We make 2,000 bath circulators a year and need the vessel for at least 4 L of water, glycol or silicone oil at −10 to 150 °C. It hangs under a 1 mm deck with an opening of 142 × 254 mm and 45 mm corners, where nuts leave 147 mm across for its edge, and its floor may lie 170 mm below the deck's underside; a flask 100 mm across and 140 mm tall goes in ahead of a bridge plate that ends 8 mm ahead of the opening's centre. Equipment let in from above reaches 158 mm below the deck's underside, where a 15.6 mm round pump outlet, 56.5 mm to one side of the centre and 86 mm behind it, comes nearest the wall, and the floor passes an 8 mm drain pipe 102 mm behind the centre and two 10.4 mm bushes 28 and 8 mm behind it.

Seams in a bath leak and hold dirt, so the tank is drawn in one piece from 1 mm stainless 304, in three draws with two anneals.

- **Plan:** 132 × 244 mm inside leaves 114 mm ahead of the bridge for the 100 mm flask.
- **Corners:** a 40 mm radius eases the deep draw and still clears the pump's outlet by 1.4 mm.
- **Depth:** 166 mm puts the floor 8 mm below the equipment. On 308 cm², 4.5 L stands 147 mm high and leaves 19 mm for what the equipment displaces. Silicone oil swells by about 0.1% per kelvin, so 4 L filled at 20 °C become 4.5 L at 150 °C: no more than 4 L of it goes in cold, nor of glycol, which swells by about 0.07%. A flask displaces up to 1.1 L, or 36 mm, so that much less of any liquid goes in with one.
- **Floor edge:** a 12 mm inner radius lets the sheet flow in the draw and wipes clean.
- **Flange:** the mouth curves out to the deck's opening, and a flat 2 mm beyond it laps under the deck for the weld. It is 146 mm across, inside the nuts.
- **Holes:** 8.1 mm for the drain and 10.5 mm for the bushes, pierced last so that drawing doesn't distort them.

The part in OpenSCAD (millimetres):

```openscad
// Tank, where it stands in the circulator: z is the height above the bench, with the deck's underside at 355.
// The front is +y, and the opening's centre lies at x = 0, y = 26.

$fn = 128;

T = 1;
DECK_Z = 356;
TANK_W = 132;
TANK_L = 244;
TANK_Y = 26;
TANK_FLOOR = 189;
TANK_CORNER = 40;
PUNCH_R = 12;
DIE_R = 4;
TANK_LAP = 2;
MOUTH = DIE_R + T;  // the deck's opening lies this far outside the tank's wall
DRAIN_Y = -76;
BIG_TUBE = 8;
COIL_IN = -2;
COIL_OUT = 18;
FLOOR_BUSH_R = 5.2;

RIM_Z = DECK_Z - T;
eps = 0.1;

function arc(x, y, r, from, to, steps = $fn / 4) =
    [for (i = [0 : steps]) let (a = from + (to - from) * i / steps)
        [x + r * cos(a), y + r * sin(a)]];

// Half a section through the form, its wall at x = reach + grow.
// The rim's points are measured outwards from reach.
module half_section(reach, grow, rim) {
    polygon(concat(
        [[0, TANK_FLOOR - grow]],
        arc(reach - PUNCH_R, TANK_FLOOR + PUNCH_R, PUNCH_R + grow, -90, 0),
        arc(reach + MOUTH, RIM_Z - MOUTH, MOUTH - grow, 180, 90),
        [for (p = rim) [reach + p[0], p[1]]],
        [[0, rim[len(rim) - 1][1]]]
    ));
}

module section(width, grow, rim) {
    for (m = [0, 1])
        mirror([m, 0])
            half_section(width / 2, grow, rim);
}

// The shape inside the tank (grow 0) or inside its outer skin (grow T), up to the rim.
module tank_form(grow, rim) {
    dx = TANK_W / 2 - TANK_CORNER;
    dy = TANK_L / 2 - TANK_CORNER;
    translate([0, TANK_Y, 0]) {
        for (x = [-dx, dx], y = [-dy, dy])
            translate([x, y, 0])
                rotate_extrude()
                    half_section(TANK_CORNER, grow, rim);
        rotate([90, 0, 0])
            linear_extrude(2 * dy, center = true)
                section(TANK_W, grow, rim);
        rotate([90, 0, 90])
            linear_extrude(2 * dx, center = true)
                section(TANK_L, grow, rim);
    }
}

// Cylinders to cut holes through the floor with.
module pins(points, d) {
    for (p = points)
        translate([p[0], p[1], TANK_FLOOR - T - eps])
            cylinder(d = d, h = T + 2 * eps);
}

TAILS = [[0, COIL_IN], [0, COIL_OUT]];

difference() {
    tank_form(T, [[MOUTH + TANK_LAP, RIM_Z - T], [MOUTH + TANK_LAP, RIM_Z]]);
    tank_form(0, [[MOUTH, RIM_Z + eps]]);
    pins([[0, DRAIN_Y]], BIG_TUBE + 0.1);
    pins(TAILS, 2 * FLOOR_BUSH_R + 0.1);
}
```
